The marking head of a bench machine rides up and down a column, 300 a year. Take the lift screw's axis at the table as datum, y to the back. Two 15 mm rails, 430 mm long with M3 holes every 40 mm, lie on the plane y 0 at x ±32, their tops at z 641. The slide's boss, 32 mm wide, runs between them to y -23. The slide leaves sideways between y 15.3 and 26, and its arms pass at x ±54. The table at z 0 and a cap at z 642 have screw holes at x ±44.5, y -30 and -6.5, and 5 mm dowels at x ±22.5, y -6.5. A bearing block is held by M5 screws at x ±32, z 197. A clamp presses the right side at y -6.5 with up to 3.7 kN. The head weighs about 14.5 kg and may be pushed down with 100 N, 194 mm to the side and 217 mm forward. The drive of its marking carriage jerks it sideways with up to 65 N, up to 240 mm forward.

The push down only bends the column, forward and to the side. The carriage's drive twists it, with up to 65 N x 0.240 m = 16 N m, so I want a closed cell. One extrusion in 6063 gives it, 105 x 51.5 mm with 2.5 mm walls, and the cell runs round a trough 35 mm wide and 24.5 mm deep that clears the slide's boss by 1.5 mm.

The wall under the rails is 6 mm thick for their threads. Both rail seats are milled after sawing, and the right rail lies against a shoulder. The side lips stop at y 13.5, clear of the slide.

Screw ports run the full length in solid corners, so the ends need no inserts: the ports are tapped M6 above, and opened out and tapped M8 below. The clamp bears over one of these corners, with 5.5 mm of metal between the side face and the port, where the thin wall alone would dent. The surface is anodised.

CAD program (build123d, mm):

```python
"""Column."""

import math
from build123d import *

UP = (0, 0, 1)
DOWN = (0, 0, -1)
FRONT = (0, -1, 0)
PITCH = {3: 0.5, 4: 0.7, 5: 0.8, 6: 1.0, 8: 1.25, 10: 1.5, 12: 1.75}
DRILL_POINT = 140
LEAD_IN = 0.5
PRESS = 0.02
REAM_ROOM = 0.6
SEAT_PLAY = 0.3
TABLE_T = 12
FOOT_H = 20
TABLE_Z = FOOT_H + TABLE_T
COLUMN_W = 105
COLUMN_D = 76
COLUMN_H = 642
BAND_W, BAND_DEEP = 53, 2
COLUMN_WALL, COLUMN_LIP, TROUGH, RAIL_PAD, RAIL_LEDGE = 2.5, 13.5, (35, 24.5), 6, 1.5
PORT_X, PORT_Y, PORT_D, PORT_BOSS, FOOT_TAP, HEAD_TAP = 44.5, (-30, -6.5), 5, 6.5, 20, 16
PORTS = [(side * PORT_X, y) for side in (-1, 1) for y in PORT_Y]
PIN_D, PIN_L, PIN_X = 5, 16, 22.5  # dowels to table and cap
PINS = [(-PIN_X, PORT_Y[1]), (PIN_X, PORT_Y[1])]
COLUMN_R = 1
CAP_Z = TABLE_Z + COLUMN_H
LIFT_RANGE = (-51, 249)
RAIL_X = 32
RAIL = (15, 10, 430)
RAIL_PITCH = 40
RAIL_END = 15
RAIL_Z = CAP_Z - 1 - RAIL[2]
RAIL_HOLES = range(RAIL_END, RAIL[2], RAIL_PITCH)
SLIDE_Z = 300
NUT_FLANGE = (26, 46, 10)
FOOT_BLOCK = (78, 34, 20)
FOOT_BLOCK_Z = SLIDE_Z + LIFT_RANGE[0] - NUT_FLANGE[2] - FOOT_BLOCK[2]
ON_BASE = (Align.CENTER, Align.CENTER, Align.MIN)


def facing(point, way, x=None):
    """A place whose z axis points the given way."""
    return Location(Plane(point, x or ((0, 1, 0) if abs(way[0]) > 0.9 else UP if way[0] else (1, 0, 0)), way))


def on(z, points):
    return [(x, y, z) for x, y in points]


def slab(x, y, z, mode=Mode.ADD):
    with Locations((sum(x) / 2, sum(y) / 2, sum(z) / 2)):
        Box(abs(x[1] - x[0]), abs(y[1] - y[0]), abs(z[1] - z[0]), mode=mode)


def pin(points, way, d, length, mode=Mode.ADD):
    with Locations(*[facing(p, way) for p in points]):
        Cylinder(d / 2, length, align=ON_BASE, mode=mode)


def drill(points, way, d, depth, blind=False, lead=0):
    """Holes from the points; a blind one ends in the drill's point, and lead is the chamfer at the mouth."""
    pin(points, way, d, depth, Mode.SUBTRACT)
    if blind:
        with Locations(*[facing(p, way) * Pos(0, 0, depth) for p in points]):
            Cone(d / 2, 0, d / 2 / math.tan(math.radians(DRILL_POINT / 2)), align=ON_BASE, mode=Mode.SUBTRACT)
    if lead:
        lead_in(points, way, d, lead)


def lead_in(points, way, d, lead=LEAD_IN):
    with Locations(*[facing(p, way) for p in points]):
        Cone(d / 2 + lead, d / 2, lead, align=ON_BASE, mode=Mode.SUBTRACT)


def tap(points, way, d, depth):
    """Blind threads, drilled two pitches deeper."""
    drill(points, way, d - PITCH[d], depth + 2 * PITCH[d], blind=True)
    drill(points, way, d, depth)


def mirrored(half):
    """An outline from its right half."""
    return [*half, *[(-x, y) for x, y in reversed(half)]]


def column_section():
    """One closed cell, which runs round the trough, takes the head's twist."""
    x, y, band, t, trough = COLUMN_W / 2, -COLUMN_D / 2, BAND_W / 2, COLUMN_WALL, TROUGH[0] / 2
    boss_x, front_boss, rear_boss, pin_boss = PORT_X - PORT_BOSS, PORT_Y[0] + PORT_BOSS, PORT_Y[1] - PORT_BOSS, PIN_X + PIN_D
    with BuildSketch() as section:
        Polygon(*mirrored([(band, y + BAND_DEEP), (band, y), (x, y), (x, COLUMN_LIP), (x - t, COLUMN_LIP), (x - t, RAIL_LEDGE), (trough, RAIL_LEDGE), (trough, -TROUGH[1])]), align=None)
        fillet(section.vertices().filter_by(lambda v: abs(v.X) < x - 0.01), 0.5)
        fillet(section.vertices().filter_by(lambda v: abs(v.X) > x - 0.01), COLUMN_R)
        with BuildSketch(mode=Mode.SUBTRACT) as cell:
            Polygon(*mirrored([(band + t, y + BAND_DEEP + t), (band + t, y + t), (boss_x, y + t), (boss_x, front_boss), (x - t, front_boss), (x - t, rear_boss), (boss_x, rear_boss),
                               (boss_x, -RAIL_PAD), (pin_boss, -RAIL_PAD), (pin_boss, rear_boss), (trough + t, rear_boss), (trough + t, -TROUGH[1] - t)]), align=None)
            fillet(cell.vertices().filter_by(lambda v: abs(v.X) > band + t + 0.01 or v.Y > -TROUGH[1] - t - 0.01), 1.5)
            fillet(cell.vertices().filter_by(lambda v: abs(abs(v.X) - band - t) < 0.01 and v.Y < front_boss), 0.5)
        with Locations(*PORTS):
            Circle(PORT_D / 2, mode=Mode.SUBTRACT)
    return section.sketch


RAIL_SEAT_X = (-RAIL_X - RAIL[0] / 2 - SEAT_PLAY, RAIL_X + RAIL[0] / 2)


def pin_seats(points, way, d, depth):
    """Reamed for pressed dowels, and drilled a little deeper."""
    drill(points, way, d - PRESS, depth, lead=0.3)
    drill(points, way, d - 0.2, depth + REAM_ROOM, blind=True)


with BuildPart() as column:
    extrude(column_section(), COLUMN_H, dir=UP)
    slab(RAIL_SEAT_X, (0, RAIL_LEDGE), (0, COLUMN_H), Mode.SUBTRACT)
    drill([(x, 0, RAIL_Z - TABLE_Z + z) for x in (-RAIL_X, RAIL_X) for z in RAIL_HOLES], FRONT, 3, RAIL_PAD + 1)
    drill([(x, 0, FOOT_BLOCK_Z - TABLE_Z + FOOT_BLOCK[2] / 2) for x in (-RAIL_X, RAIL_X)], FRONT, 5, RAIL_PAD + 1)
    tap(on(0, PORTS), UP, 8, FOOT_TAP)
    drill(on(COLUMN_H, PORTS), DOWN, 6, HEAD_TAP)
    for z, way in ((0, UP), (COLUMN_H, DOWN)):
        pin_seats(on(z, PINS), way, PIN_D, PIN_L / 2)

result = column.part
```
